Needed: 1,000 a year of the ring that forms the small, quick-clamped port of a vacuum reducer. Depths are from its seal face.

- KF50 port, ISO 2861: 75 mm outside, rim 3 thick, then a back sloped at 15° for the clamp. Recess 52.2 to 52.3 mm across and 2.5 deep, for a 52.0 mm centering ring.
- The reducer's body meets it from behind with a stainless 304 collar, 50.8 mm outside and 47.6 inside, whose end lies at 3.7 mm.
- The joint to the body must be helium tight, with no pocket open to the vacuum. Its heat may shrink the recess.
- Keep at least 45 mm of clear bore.
- The air presses it towards the body with 0.3 kN, and a hand may push it sideways with 400 N. It is baked at 150 °C.

I turn this from 304 hollow bar, to match the collar. Face, recess, rim and slope are cut on the bar, so they run true to each other; the parted ring then gets its socket.

Between the recess floor and the collar's end there is 1.2 mm, which becomes a lip thin enough to melt whole into the collar's end. The weld runs from inside, through the port. The lip's bore is 47.2 mm, so it stands 0.2 mm proud of the collar's bore and supplies the filler. Its edge is rounded to R1. Sideways push puts about 400/(π × 25 × 1.2) = 4 MPa of shear on the seam.

The socket is 51.0 mm, with its gap open to the air. Total thickness is 6 mm: the slope then ends at 52.6 mm diameter and leaves 0.5 mm round the socket's chamfered mouth. At 6.3 mm, the slope would cut into it. The recess starts at 52.3 mm, the top of its band, because the weld will pull it in.

CAD program (OpenSCAD, mm):

```openscad
// KF flange. The seal face lies on z = 0 and looks up.

$fn = 180;

EDGE_BREAK = 0.3;
SOCKET_PLAY = 0.2;  // on the diameter, round the body's collar; open to the air side
KF_D = 75;
KF_RIM = 3;
KF_TAPER = 15;  // the back, on which the clamp rides
KF_THICK = 6;
KF_RECESS_D = 52.3;  // upper limit: takes the centering ring's lip of 52 after the weld has shrunk
KF_RECESS_DEPTH = 2.5;
KF_BACK_D = KF_D - 2 * (KF_THICK - KF_RIM) / tan(KF_TAPER);
KF_LIP = 1.2;  // thin enough to melt whole with the collar's end, into one bead under the recess
BEAD_CROWN = 0.2;  // the lip stands so far into the collar's bore, as the weld's filler
BEAD_R = 1;
WALL = 1.6;
SMALL_D = 50.8;
SMALL_BORE = SMALL_D - 2 * WALL;
KF_BORE = SMALL_BORE - 2 * BEAD_CROWN;
KF_SOCKET_D = SMALL_D + SOCKET_PLAY;
KF_SEAT = KF_RECESS_DEPTH + KF_LIP;

// Points on an arc, from angle a to angle b.
function arc(centre, r, a, b, steps = 16) =
    [for (i = [0 : steps]) let (t = a + (b - a) * i / steps) centre + r * [cos(t), sin(t)]];

rim = KF_D / 2;
recess = KF_RECESS_D / 2;
socket = KF_SOCKET_D / 2;

// The section, as (radius, height) points.
module section() {
    bead_centre = [KF_BORE / 2 + BEAD_R, -KF_RECESS_DEPTH - BEAD_R];
    rim_centre = [rim - EDGE_BREAK, -KF_RIM + EDGE_BREAK / tan((90 + KF_TAPER) / 2)];
    polygon(concat(
        [
            [rim, -EDGE_BREAK],
            [rim - EDGE_BREAK, 0],
            [recess + EDGE_BREAK, 0],
            [recess, -EDGE_BREAK],
            [recess, -KF_RECESS_DEPTH]
        ],
        arc(bead_centre, BEAD_R, 90, 180),
        [
            [KF_BORE / 2, -KF_SEAT],
            [socket, -KF_SEAT],
            [socket, -KF_THICK + EDGE_BREAK],
            [socket + EDGE_BREAK, -KF_THICK],
            [KF_BACK_D / 2, -KF_THICK]
        ],
        arc(rim_centre, EDGE_BREAK, KF_TAPER - 90, 0, 8)
    ));
}

rotate_extrude() section();
```
